A clamp screw behind a monitor pushes a round foot forward. This part carries that push sideways to a rubber pad near the monitor's top edge.

Datum: the screw's axis and the foot's end face.

- Foot: 27.4 mm across, with two pilot holes for 2.9 × 9.5 mm tapping screws, 9.8 mm either side of the axis on the line towards the pad.
- The screws go in from the monitor's side, because the foot is already captive in its housing.
- Pad: 44 × 14 mm, centred 34.5 mm from the axis, its back 9 mm in front of the foot's end face.
- The housing's sleeve, 32 mm across, ends 0.5 mm behind the foot's end face. Nothing may reach back into it.
- Load: 10 N on the pad, at worst on its far edge, 41.5 mm from the axis.
- Indoor use; 50,000 a year.

The load sits far off the axis, so the part is a deep, open box rather than a flat arm. It is moulded in ABS, 9 mm deep, with 1.8 mm walls and a 2 mm floor on the monitor's side. Two ribs run lengthwise, 8 mm either side of the middle. The open side faces the foot, so the box draws straight out of the mould with 1° of draft.

The outline follows the force. It is 30 mm wide around the foot and 44 mm wide at the pad, whose full back it supports.

The screw heads sink 7 mm into wells, clear of the monitor, and clamp on the last 2 mm. That leaves 7.5 mm of screw in the foot. With 10 N at the far edge, the jaw levers over the foot's rim and pulls the farther screw with about 10 N × 28 mm / 23.5 mm = 12 N.

CAD program (FreeCAD, mm):

```python
"""Jaw. Brings the screw's thrust up from the foot to the monitor's top edge."""

import FreeCAD as App
import Part
from FreeCAD import Vector
from math import degrees, radians, tan

LEG_L = 49.5
SKIN = 2
FOOT_RIB = 1.5
JAW_R, JAW_H, JAW_WALL, JAW_RIB_X, JAW_SCREW_Y = 15, 9, 1.8, 8, 9.8
TOE = (44, 14)
TOE_R = 3
TOE_DROP = 8
JAW_HOLE = 3.2
JAW_HEAD_ROOM = 6
TOE_Y = TOE_DROP + TOE[1] / 2 - LEG_L
SIDES = (1, -1)
JAW_SCREWS = [(0, s * JAW_SCREW_Y) for s in SIDES]
Z = Vector(0, 0, 1)


def lean(height, angle):
    """How far a drafted face moves over that height."""
    return height * tan(radians(angle))


def screw_cones(radius, z, height):
    """A cone at each screw that starts at z and narrows to that radius."""
    cones = []
    for x, y in JAW_SCREWS:
        base = Vector(x, y, z)
        cone = Part.makeCone(radius + lean(height, 1), radius, height, base, Z)
        # The seam faces the heel, where the wall swallows it
        cones.append(cone.rotated(base, Z, 90))
    return cones


def jaw_block(inset, floor):
    """The jaw's outline, so far inside its rim, from that floor up to its open side."""
    x, toe, heel = TOE[0] / 2 - inset, TOE_Y - TOE[1] / 2 + inset, JAW_R - inset
    # Corner and its fillet radius
    half = [
        (Vector(x, toe, floor), TOE_R - inset),
        (Vector(x, TOE_Y + TOE[1] / 2, floor), 0),
        (Vector(heel, 0, floor), 0),
        (Vector(heel, heel, floor), heel - 2),
    ]
    corners = half + [(Vector(-p.x, p.y, p.z), r) for p, r in half[::-1]]
    rise, spread = Vector(0, 0, -floor), lean(-floor, 1)

    faces = []
    slopes = []  # the drafted lines at each corner's start, middle and end
    for i, (p, r) in enumerate(corners):
        before = (p - corners[i - 1][0]).normalize()
        after = (corners[(i + 1) % len(corners)][0] - p).normalize()
        n1, n2 = before.cross(Z), after.cross(Z)
        mitre = (n1 + n2) * (1 / (1 + n1.dot(n2)))
        if before.cross(after).z > 0:
            # An outer corner widens as a cone
            centre = p - mitre * r
            slope = [
                (centre + n * r, centre + n * (r + spread) + rise)
                for n in (n1, (n1 + n2).normalize(), n2)
            ]
            angle = degrees(n1.getAngle(n2))
            faces.append(Part.makeLine(*slope[0]).revolve(centre, Z, angle))
        else:
            # An inner corner stays sharp
            slope = [(p, p + mitre * spread + rise)] * 3
        slopes.append(slope)

    rims = ([], [])  # the edges round the floor and round the open side
    for i, (start, middle, end) in enumerate(slopes):
        last = slopes[i - 1][2]
        side = [last[0], start[0], start[1], last[1], last[0]]
        faces.append(Part.Face(Part.makePolygon(side)))
        for level, rim in enumerate(rims):
            rim.append(Part.makeLine(last[level], start[level]))
            if (end[level] - start[level]).Length > 1e-6:
                arc = Part.Arc(start[level], middle[level], end[level])
                rim.append(arc.toShape())
    faces += [Part.Face(Part.Wire(rim)) for rim in rims]

    skin = Part.makeCompound(faces)
    skin.sewShape()
    return Part.makeSolid(skin.Shells[0])


floor, boss = SKIN - JAW_H, JAW_HEAD_ROOM / 2 + 1.4
ribs = []
for s in SIDES:
    low, high = FOOT_RIB / 2, FOOT_RIB / 2 - lean(-floor, 1)
    section = [(-low, floor), (low, floor), (high, 0), (-high, 0), (-low, floor)]
    profile = Part.makePolygon([Vector(s * JAW_RIB_X + x, -LEG_L, z) for x, z in section])
    ribs.append(Part.Face(profile).extrude(Vector(0, 2 * LEG_L, 0)))
pocket = jaw_block(JAW_WALL, floor).cut(ribs).cut(screw_cones(boss, floor, -floor))

holes = [
    Part.makeCylinder(JAW_HOLE / 2, JAW_H, Vector(x, y, -JAW_H)) for x, y in JAW_SCREWS
]
result = (
    jaw_block(0, -JAW_H)
    .cut(pocket.Solids)
    .cut(holes)
    .cut(screw_cones(JAW_HEAD_ROOM / 2, -JAW_H, -floor))
    .removeSplitter()
)
Part.show(result)
```
